Design the last intermediate shaft in the gearing that tilts a robot's hand. It takes torque from a large wheel and passes it to the output wheel: 327 N m rated, 807 N m peak, both ways.

Along the shaft, from its inner end:
- Tapered bearings, 20 x 42 x 15 mm, at 0 to 15 and 77 to 92 mm. Their cones rest on shoulders of about 25 mm.
- Output wheel: module 4, 59 teeth, 152 mm away, face from 19 to 51 mm.
- Driven wheel: 108 teeth, module 2, hub from 53 to 75 mm, bore 52 mm.

The gears run in oil. We make 1,500 a year and can't grind tooth flanks.

A centre distance of 152 mm and a 59-tooth wheel at module 4 leave 17 teeth for the pinion. I cut it in one piece with the shaft, so no joint is needed there. The steel is 16MnCr5, turned, hobbed and case-hardened, with the seats ground and the flanks left as hardened.

The pinion is 34 mm wide and overlaps the output wheel by 1 mm at each end. Beside it stands a 57 mm collar, just below the 58 mm root circle, so the hob runs out freely.

The wheel's seat is 52.09 mm, a shrink fit that I estimate at 1,300 N m. A 12 x 8 x 20 mm key backs it up.

At peak torque the pinion is pushed with 807 / 0.034 = 23.7 kN. The nearer bearing then takes about 18 kN, which bends the 20 mm journal at its shoulder with about 170 MPa. The tooth roots are loaded harder, with an estimated 600 MPa, which is why the steel is case-hardened.

The part in CadQuery (millimetres):

```python
"""Tilt slow shaft. It lies along z with its inner end at z = 85, so each z here is the brief's distance plus 85."""

import math
import cadquery as cq


def sin(angle):
    return math.sin(math.radians(angle))


def cos(angle):
    return math.cos(math.radians(angle))


def polar(radius, angle):
    return radius * cos(angle), radius * sin(angle)


LEAD_IN = 0.8
SNUG = 0.02
# A wheel's seat on its shaft: diameter, interference, and a DIN 6885 key (width, height, length) with its depth in the shaft.
SEAT_D, GRIP, KEY, KEY_DEPTH = 52, 0.09, (12, 8, 20), 5
BACKLASH = {1.5: 0.16, 2: 0.22, 3: 0.28, 4: 0.3}
CONE_SHOULDER = 25.2
SHAFT_BEARING = (20, 42, 15)
MODULE, TEETH = 4, 17  # at peak torque 600 MPa in the roots and 1580 MPa on the flanks, at rated 240 and 1010
# spans are (from, to) along the shaft
ENDS, PINION, HUB = (85, 177), (103, 137), (138, 160)


def tip(module, count):
    return module * (count / 2 + 1)


def cut_teeth(body, module, count, span):
    """Involute teeth of 20 degrees in a blank; the first tooth stands on +x."""
    pitch = module * count / 2
    base, root, outer = pitch * cos(20), pitch - 1.25 * module, pitch + 1.1 * module
    involute = lambda r: math.degrees(math.sqrt((r / base) ** 2 - 1) - math.acos(base / r))
    half = lambda r: math.degrees((math.pi * module - BACKLASH[module]) / (4 * pitch)) + involute(pitch) - involute(max(r, base))
    radii = [base + (outer - base) * f for f in (0, 0.12, 0.35, 0.65, 1)]
    flanks = [[polar(r, half(r)) for r in radii], [polar(r, 360 / count - half(r)) for r in radii]]
    floor_radius = root / cos(180 / count - half(root))
    floor = [polar(floor_radius, angle) for angle in (half(root), 360 / count - half(root))]
    gap = (
        cq.Workplane("XY", origin=(0, 0, span[0]))
        .moveTo(*flanks[0][0])
        .spline(flanks[0][1:], includeCurrent=True)
        .lineTo(*polar(outer + module, 180 / count))
        .lineTo(*flanks[1][-1])
        .spline(flanks[1][-2::-1], includeCurrent=True)
        .lineTo(*floor[1])
        .lineTo(*floor[0])
        .close()
        .extrude(span[1] - span[0])
        .edges("|Z")
        .filter(lambda e: math.hypot(e.Center().x, e.Center().y) < (floor_radius + base) / 2)
        .fillet(0.45 * module)
    )
    for k in range(count):
        body = body.cut(gap.rotate((0, 0, 0), (0, 0, 1), 360 * k / count))
    return body


start, end = ENDS
journal, width = (SHAFT_BEARING[0] + SNUG) / 2, SHAFT_BEARING[2]
shoulder, collar, seat = CONE_SHOULDER / 2, SEAT_D / 2 + 2.5, (SEAT_D + GRIP) / 2
shaft_profile = [
    (0, start),
    (journal - LEAD_IN, start),
    (journal, start + LEAD_IN),
    (journal, start + width),
    (shoulder, start + width),
    (shoulder, PINION[0]),
    (tip(MODULE, TEETH), PINION[0]),
    (tip(MODULE, TEETH), PINION[1]),
    (collar, PINION[1]),
    (collar, HUB[0]),
    (seat, HUB[0]),
    (seat, HUB[1]),
    (shoulder, HUB[1]),
    (shoulder, end - width),
    (journal, end - width),
    (journal, end - LEAD_IN),
    (journal - LEAD_IN, end),
    (0, end),
]

pinion = cq.Workplane("XZ").polyline(shaft_profile).close().revolve(360, (0, 0, 0), (0, 1, 0))
pinion = cut_teeth(pinion, MODULE, TEETH, PINION)

key_width, key_height, key_length = KEY
keyway = (
    cq.Workplane("YZ", origin=(SEAT_D / 2 - KEY_DEPTH, 0, sum(HUB) / 2))
    .slot2D(key_length, key_width, 90)
    .extrude(key_height)
)

result = pinion.cut(keyway)
```
